Inside our 180 mm bore drinking water tank, fresh water comes in at the top and chilled water leaves at the floor. Your part keeps the two apart, and leads the upper water down to an outlet in the middle of the floor.

Datum: the top of that outlet's flange, on the tank's axis. A hollow peg stands on it, 14 mm tall and 12.1 mm across at its foot, tapering to 11.7 mm at its top, with a 0.25 mm deep ring groove between 1 and 4 mm up. The tank floor is at -5.5 mm and the water level near 131 mm. At least 2 L must stay below the divide. A temperature bulb on the tank's wall reaches up to 84 mm and must read chilled water.

A float above swings down to 98 mm at its lowest point, 51 mm to one side of the axis, and 109 mm over the axis. The part comes out by hand for cleaning. 20,000 a year.

I make it as one polypropylene moulding in a food grade: a disc on a hollow stem. The disc's underside is 84 mm up, level with the top of the bulb. That puts 89 mm × 254 cm², about 2.2 L, beneath it. It is 2 mm thick and 172 mm across; the 4 mm gap round it lets fresh water follow down as chilled water is drawn.

Polypropylene floats, so the stem must hold on. Its socket has an inner bead that clicks into the peg's groove. Two crossed slits, 1.6 mm wide, divide the socket into four prongs so the bead can spring. They end 11 mm up, and the 14 mm peg covers them, so chilled water can't slip in there.

Two upright fins, 14 mm high, give fingers something to pull. They end at 100 mm and reach 25 mm from the axis. Nothing sets the part's turn on the round peg, so a fin can stand toward the float's low side, where the float comes down to 103.4 mm. Fins 18 mm high would end at 104 mm and foul it by 0.6 mm; these clear it by 3 mm at any turn. The stem's bore narrows upward, so its core draws out downward.

CAD program (FreeCAD, mm):

```python
"""Baffle."""

import math
import FreeCAD as App
import Part
from FreeCAD import Vector

HANDS = (-1, 1)
DRAFT = 0.6
SLOPE = math.tan(math.radians(DRAFT))
TANK_D = 180
INSERT_PEG = 12
PEG_L = 14
PEG_GROOVE = (1, 4)
BAFFLE_H = 84


def beaded(r, z):
    """The socket's wall from its foot up, with the bead that clicks into the peg's groove."""
    low, high = PEG_GROOVE
    return [(r, z), (r - low * SLOPE, z + low), (r - 0.25, z + (low + high) / 2), (r - high * SLOPE, z + high)]


def drafted_block(w, h, length):
    """A block centred on the Z axis, standing on z = 0 and narrowing upwards by the draft."""
    inset = length * SLOPE
    block = Part.makeWedge(
        -w / 2, 0, -h / 2, -h / 2 + inset, -w / 2 + inset,
        w / 2, length, h / 2, h / 2 - inset, w / 2 - inset,
    )
    block.rotate(Vector(0, 0, 0), Vector(1, 0, 0), 90)  # a wedge narrows along Y
    return block


r, top = INSERT_PEG / 2, BAFFLE_H + 2
profile = [
    *reversed(beaded(r, 0)),
    (r + 1.7, 0),
    (r + 1.7 + BAFFLE_H * SLOPE, BAFFLE_H),
    (TANK_D / 2 - 4, BAFFLE_H),
    (TANK_D / 2 - 4, top),
    (r - top * SLOPE, top),
]
points = [Vector(x, 0, z) for x, z in profile]
wire = Part.makePolygon(points + points[:1])
baffle = Part.Face(wire).revolve(Vector(0, 0, 0), Vector(0, 0, 1), 360)

for w, h in ((1.6, 20), (20, 1.6)):  # slits let the bead spring
    baffle = baffle.cut(drafted_block(w, h, PEG_L - 3))

for hand in HANDS:  # fins to pull it by, clear of the float at any turn
    fin = drafted_block(1.8, 18, 14)
    fin.translate(Vector(0, hand * 16, top))
    baffle = baffle.fuse(fin)

result = baffle.removeSplitter()
Part.show(result)
```
